- Carries drive between two axle gears in a model locomotive, so that both turn the same way.
- Datum: midway between the axles x = 0, frame middle y = 0, rail top z = 0; mm.
- Axle gears: 20 teeth, module 0.3, 20 degree pressure angle, at x ±5.1, z 4; teeth from y 0.9 to 1.9, floating 0.15 sideways.
- Pin: 1.0 diameter, fixed across the frame at x 0, z 5.775.
- Frame pocket: walls at y ±2.15.
- Also close by: a worm wheel of 7.25 outside diameter at x 5.1, z 9.19, filling y -0.6 to 0.6 and floating 0.1 sideways.
- Tooth load: about 0.1 N before the engine's wheels slip; up to about 700 rpm, both ways.
- Grease at assembly only.
- 10,000 a year.

The centres settle the teeth. From the pin to either axle is √(5.1² + 1.775²) = 5.4 mm, which at module 0.3 is 36 teeth in all, so the idler has 16.

Acetal runs on a steel pin with little grease, and moulding gives finished teeth. The 1.1 mm bore turns freely on the pin.

The teeth can't fill the pocket's width. The tip circles of idler and worm wheel would overlap, since 2.7 + 3.63 mm is more than the 6.14 mm between their centres. The teeth therefore start at y 0.9, level with the axle gears and 0.3 mm from the worm wheel. The two parts' side float uses up 0.25 mm of that.

A hub of 2.8 mm diameter runs the full 4 mm between the pocket's walls, with 0.15 mm to spare at each end. It keeps the narrow row of teeth from tilting and from wandering sideways.

The part in FreeCAD (millimetres):

```python
"""Idler, on a long hub. The origin is on the pin's axis at the frame's middle; z runs across the frame and is the brief's y."""

import math
import FreeCAD as App
import Part
from FreeCAD import Vector

MODULE = 0.3
BACKLASH = 0.15
PRESSURE = 20
IDLER_TEETH = 16
GEAR_BORE = 1.1
HUB_D = 2.8
GEAR_Y = 0.9
GEAR_W = 1
GEAR_POCKET = 2.1


def teeth(count, module=MODULE, shift=0):
    """The corners of involute teeth, the first on +x."""
    pitch, alpha = module * count / 2, math.radians(PRESSURE)
    base, root, tip = pitch * math.cos(alpha), pitch + (shift - 1.25) * module, pitch + (shift + 1) * module
    involute = lambda r: math.tan(math.acos(min(base / r, 1))) - math.acos(min(base / r, 1))
    half = lambda r: (math.pi / 2 + 2 * shift * math.tan(alpha) - BACKLASH) / count + involute(pitch) - involute(r)
    radii = [root, *[max(base, root + 0.05) + (tip - max(base, root + 0.05)) * k / 3 for k in range(4)]]
    flank = [(r, -half(r)) for r in radii] + [(r, half(r)) for r in reversed(radii)]
    return [(r * math.cos(a + k * math.tau / count), r * math.sin(a + k * math.tau / count)) for k in range(count) for r, a in flank]


def cylinder_both(radius, height):
    """A cylinder that runs the height each way from the frame's middle."""
    upper = Part.makeCylinder(radius, height)
    return upper.fuse(upper.mirror(Vector(0, 0, 0), Vector(0, 0, 1)))


hub = cylinder_both(HUB_D / 2, GEAR_POCKET - 0.1)
corners = [Vector(x, y, GEAR_Y) for x, y in teeth(IDLER_TEETH)]
outline = Part.makePolygon(corners + corners[:1])
gear = Part.Face(outline).extrude(Vector(0, 0, GEAR_W)).fuse(hub)
bore = cylinder_both(GEAR_BORE / 2, GEAR_POCKET)

result = gear.cut(bore)
Part.show(result)
```
